Water leaving a pool robot's impeller has to be led up to the lid, without letting a 12 mm finger down to the vanes when the lid is open. Measured from the impeller's axis, with x forward and z up from the floor, the vanes are 57.6 mm across and end at z 211, their screw at 218; six fixed shoulders at z 195, up to 33 mm out, have pilots of 30 mm radius, and two pillars for 3.5 mm screws with 6.6 mm heads end at y ±49, z 185. The lid presses a soft ring down at z 250: a long slot shape, 77 mm wide outside and 66 inside, its end centres at x 0 and 35. Pressure is 6.5 kPa, flow 10 m³/h, and 40,000 are made a year.

The duct starts round and ends as a slot 69 mm wide, stretched 35 mm forward. Its wall, 2.5 mm measured level at the top, lands under the middle of the soft ring; where the front leans forward it thins to 1.5 mm, which still holds 6.5 kPa easily. Loads are small and the part works in water, so plain PP is enough, injection moulded.

Round the vanes the bore is about 60 mm, which leaves some 1.2 mm at the tips. The lower rim rests on the six shoulders, and the pilots centre it with 0.2 mm of play.

Six bars cross the passage from z 221 to 230, over the impeller's screw. They are 1.8 mm thick at a pitch of 8.8, so the gaps are 7 mm, narrower than the finger. That alone wouldn't stop it: the middle bars span some 66 mm, and if they were untied, about 8 N sideways on each of two neighbours would bend them 2.5 mm and open their gap to 12 mm, so a firm push would reach the vanes. A crossbar 1.8 mm thick and 9 mm high therefore ties all six bars at x 0, from wall to wall. It leaves them some 36 mm free at most, where the same bend takes (66 / 36)³ = 6.2 times the force, about 50 N on each. Being 9 mm high, they also take some swirl out of the water.

Below the bars the bore widens downward, above them upward, so both mould halves draw freely. Two deep wells bring the screws down to the pillars.

CAD program (CadQuery, mm):

```python
"""Flow guide. The impeller's axis stands at x = 50 here; z is up from the floor."""

import math
import cadquery as cq

WALL = 2.5  # of the duct, measured level at its top, and under the screws' heads
DRAFT = 1  # degrees
FIT_DRAFT = 0.6  # degrees, on the webs between duct and screw wells
SLOPE, FIT_SLOPE = math.tan(math.radians(DRAFT)), math.tan(math.radians(FIT_DRAFT))
CLEAR_D = 4.2
WELL_D = 7.6
PUMP_X = 50
IMPELLER_D = 58
GUIDE_D, GUIDE_TOP_D, GUIDE_REACH = IMPELLER_D + 2, 69, 35
GUIDE_Z, GUIDE_KNEE, GUIDE_TOP = 195, 221, 250
GUIDE_BAR_COUNT, GUIDE_BAR = 6, (1.8, 9, 8.8)  # thickness, height, pitch: they take out some swirl and, tied by a crossbar, keep fingers off the vanes
PILLAR_Y, PILLAR_Z = 49, 185
GATE_LAND = (4.5, 7.3, 4)  # width, reach from the well's axis, length: a flat on the guide's screw wells, where it is gated


def peg(d, start, end, slope=SLOPE):
    """A drafted post or core pin along Z, of diameter d at its small end."""
    return (
        cq.Workplane("XZ")
        .polyline([(0, start), (d / 2 + slope * abs(end - start), start), (d / 2, end), (0, end)])
        .close()
        .revolve(360, (0, 0), (0, 1))
    )


def rod(d, start, end):
    return peg(d, start, end, 0)


def block(x0, x1, y0, y1, start, end, slope=SLOPE):
    """A drafted block along Z with these sizes at start; it narrows toward end, or widens if the slope is negative."""
    less = slope * abs(end - start)
    return (
        cq.Workplane("XY", origin=((x0 + x1) / 2, (y0 + y1) / 2, start))
        .rect(abs(x1 - x0), abs(y1 - y0))
        .workplane(offset=end - start)
        .rect(abs(x1 - x0) - 2 * less, abs(y1 - y0) - 2 * less)
        .loft(ruled=True)
    )


def duct(*rows):
    """The pump's duct through rows of (z, diameter, reach forward)."""
    sections = cq.Workplane("XY")
    for z, d, reach in rows:
        level = cq.Workplane("XY", origin=(PUMP_X + reach / 2, 0, z))
        sections = sections.copyWorkplane(level).slot2D(reach + d, d)
    return sections.loft(ruled=True)


def guide_body(wall):
    """The flow guide's passage, grown by a wall."""
    draft = 0.4 if wall else -0.4  # under the bars the bore widens downward
    return duct((GUIDE_Z, GUIDE_D + 2 * wall - draft, 0.3), (GUIDE_KNEE, GUIDE_D + 2 * wall + draft, 0.4),
                (GUIDE_TOP, GUIDE_TOP_D + 2 * wall, GUIDE_REACH))


(thick, height, pitch), (width, reach, length) = GUIDE_BAR, GATE_LAND

# The crossbar, without which a finger would spread the bars
bars = block(PUMP_X - thick / 2, PUMP_X + thick / 2, -GUIDE_D, GUIDE_D, GUIDE_KNEE, GUIDE_KNEE + height)
bar = block(PUMP_X - GUIDE_D, PUMP_X + GUIDE_D, -thick / 2, thick / 2, GUIDE_KNEE, GUIDE_KNEE + height)
for k in range(GUIDE_BAR_COUNT):
    bars = bars.union(bar.translate((0, pitch * (k - (GUIDE_BAR_COUNT - 1) / 2), 0)))
bars = bars.intersect(guide_body(WALL / 2))

guide = guide_body(WALL)
for way in (-1, 1):  # a web and a screw well on each side
    well = (PUMP_X, way * PILLAR_Y, 0)
    guide = (
        guide
        .union(block(PUMP_X - 1.3, PUMP_X + 1.3, way * GUIDE_D / 2, way * PILLAR_Y, GUIDE_TOP, GUIDE_Z + 4, slope=FIT_SLOPE))
        .union(peg(WELL_D + 4.4, GUIDE_TOP, PILLAR_Z).translate(well))
        .union(block(-width / 2, width / 2, 0, way * reach, GUIDE_TOP, GUIDE_TOP - length).translate(well))
        .cut(peg(WELL_D + 0.4, GUIDE_TOP, PILLAR_Z + WALL).translate(well))
        .cut(rod(CLEAR_D, PILLAR_Z, GUIDE_TOP).translate(well))
    )
guide = guide.cut(guide_body(0)).union(bars)

result = guide
```
